Needed: the rear closure of a mains power unit, 10,000 a year. The unit's body is an aluminium sleeve, 152 x 38 inside with 1.5 mm corner radii and some extrusion tolerance. Datum: the middle of its opening. Two countersunk M3 holes come through the floor at x ±62, 7.8 mm in from the sleeve's end.

The closure carries four things, placed as you like:

- an IEC C14 inlet with switch and fuse, body 47.1 x 27.1, flange 51.5 x 31, which snaps behind a 2 mm wall
- an M12 x 1.5 gland for the outgoing lead, hexagon 15 across flats
- a 30 x 30 x 10 fan with holes on a 24 square, which needs free air
- an M4 earth connection for a ring terminal, on a toothed washer that cuts through paint

The room is dry. Fingers must not reach inside. The only load is the mains plug being pushed in and pulled out.

All four items fit in one row across the sleeve: gland at x −48, fan at −19, inlet at 30, earth at 66. The panel is a shallow tray die-cast in A380, because it needs thick places for threads and a thin face for the inlet's snaps.

The tray is 150.8 x 37.4 x 12. That leaves 0.6 a side in width and 0.3 in height for the sleeve's tolerance, and a 0.6 lead-in at the inner rim helps it in. Two pads on its lower wall take the M3 screws.

The face is 2 thick, with a 47.7 x 27.7 window. Behind it, a boss gives the gland 7 mm of thread, two posts hold the fan at opposite corners, and a boss gives the earth screw 10 mm. The toothed washer under the terminal has to cut through the paint on the earth boss, to bond the terminal to the metal. The washer is 8 across, so the boss is 10 across at its root, which leaves 9 at the tip. A boss of 8 would taper to 7.0, and the teeth would hang 0.5 over its edge all round.

The fan breathes through seven slots only 2.2 wide, which keep fingers out.

CAD program (CadQuery, mm):

```python
"""Power rear panel."""

import math
import cadquery as cq

POWER_W = 158
POWER_H = 44
POWER_WALL = 3
TRAY_D = 12
TRAY_SCREW = (62, 5)
INLET_X = 30
REAR_FAN_X = -19
GLAND_X = -48
EARTH_AT = (66, 4)
SIDES = (-1, 1)


def tan(degrees):
    return math.tan(math.radians(degrees))


def window(w, h, r):
    """A sketch of a rounded rectangle."""
    return cq.Sketch().rect(w, h).vertices().fillet(r)


def inward(z):
    """A workplane at height z that faces the inner rim; its y runs down."""
    return cq.Workplane(cq.Plane(origin=(0, 0, z), xDir=(1, 0, 0), normal=(0, 0, -1)))


def pin(x, y, r, z0, z1, draft):
    """A round boss of radius r at z0, narrowing down toward z1."""
    h = z0 - z1
    return cq.Workplane(obj=cq.Solid.makeCone(r, r - h * tan(draft), h, cq.Vector(x, y, z0), cq.Vector(0, 0, -1)))


TRAY_PLAY, TRAY_LEAD_IN = (1.2, 0.6), 0.6  # for the tolerance of the sleeve as extruded
TRAY_W, TRAY_H, TRAY_FLOOR, TRAY_PAD = POWER_W - 2 * POWER_WALL - TRAY_PLAY[0], POWER_H - 2 * POWER_WALL - TRAY_PLAY[1], 2, 3.5
REAR_FAN_SCREWS, FAN_POST_Z, EARTH_Z = [(REAR_FAN_X + s * 12, s * 12) for s in SIDES], 5, 2


def tray_outside():
    outline = window(TRAY_W, TRAY_H, 1.8)
    body = cq.Workplane("XY", origin=(0, 0, TRAY_LEAD_IN)).placeSketch(outline).extrude(TRAY_D - TRAY_LEAD_IN, taper=1.4)
    lead_in = inward(TRAY_LEAD_IN).placeSketch(outline).extrude(TRAY_LEAD_IN, taper=40)
    return body.union(lead_in)


def tray_blank():
    """An end panel: z runs outward from the middle of its inner rim, which lies 12.8 inside the sleeve's end; y up."""
    floor = TRAY_D - TRAY_FLOOR
    pocket = (
        cq.Workplane("XY")
        .placeSketch(window(TRAY_W - 3.2, TRAY_H - 3.2, 1.6))
        .extrude(floor, taper=3)
        .faces(">Z")
        .edges()
        .fillet(0.6)
    )
    tray = tray_outside().cut(pocket)
    pad_y = (0.6 + TRAY_PAD - TRAY_H) / 2
    for s in SIDES:
        pad = window(9, TRAY_PAD - 0.6, 1).moved(cq.Location(cq.Vector(s * TRAY_SCREW[0], -pad_y, 0)))
        tray = tray.union(inward(floor).placeSketch(pad).extrude(floor, taper=2))
    return tray


def rear_casting():
    floor = TRAY_D - TRAY_FLOOR
    panel = tray_blank().union(pin(GLAND_X, 0, 9.5, floor, FAN_POST_Z, 5))
    for x, y in REAR_FAN_SCREWS:
        panel = panel.union(pin(x, y, 3, floor, FAN_POST_Z, 5))
    panel = panel.union(pin(*EARTH_AT, 5, floor, EARTH_Z, 3.5))  # 9 across at its tip, so that all the teeth of the 8 mm washer bite

    # Where bosses stand free on the floor
    panel = (
        panel.edges("%CIRCLE")
        .filter(lambda e: abs(e.Center().z - floor) < 1e-4 and e.radius() > 2)
        .fillet(0.6)
    )

    for k, h in zip(range(-3, 4), (12, 17, 26, 28, 26, 17, 12)):
        vent = cq.Workplane("XY", origin=(REAR_FAN_X + 4 * k, 0, floor)).slot2D(h, 2.2, 90).extrude(TRAY_FLOOR, taper=2)
        panel = panel.cut(vent)
    inlet = cq.Workplane("XY", origin=(INLET_X, 0, floor)).placeSketch(window(47.7, 27.7, 1.5)).extrude(TRAY_FLOOR, taper=2)
    return panel.cut(inlet)  # IEC C14 with switch and fuse


def make_power_rear_panel():
    panel = rear_casting()
    for d, points in ((12, [(GLAND_X, 0)]), (3, REAR_FAN_SCREWS), (4, [EARTH_AT])):
        panel = panel.cut(cq.Workplane("XY").pushPoints(points).circle(d / 2).extrude(TRAY_D))
    tray_holes = (
        cq.Workplane("XZ", origin=(0, -TRAY_H / 2, 0))
        .pushPoints([(s * TRAY_SCREW[0], TRAY_SCREW[1]) for s in SIDES])
        .circle(3 / 2)
        .extrude(-(TRAY_PAD + 0.6))
    )
    return panel.cut(tray_holes)


result = make_power_rear_panel()
```
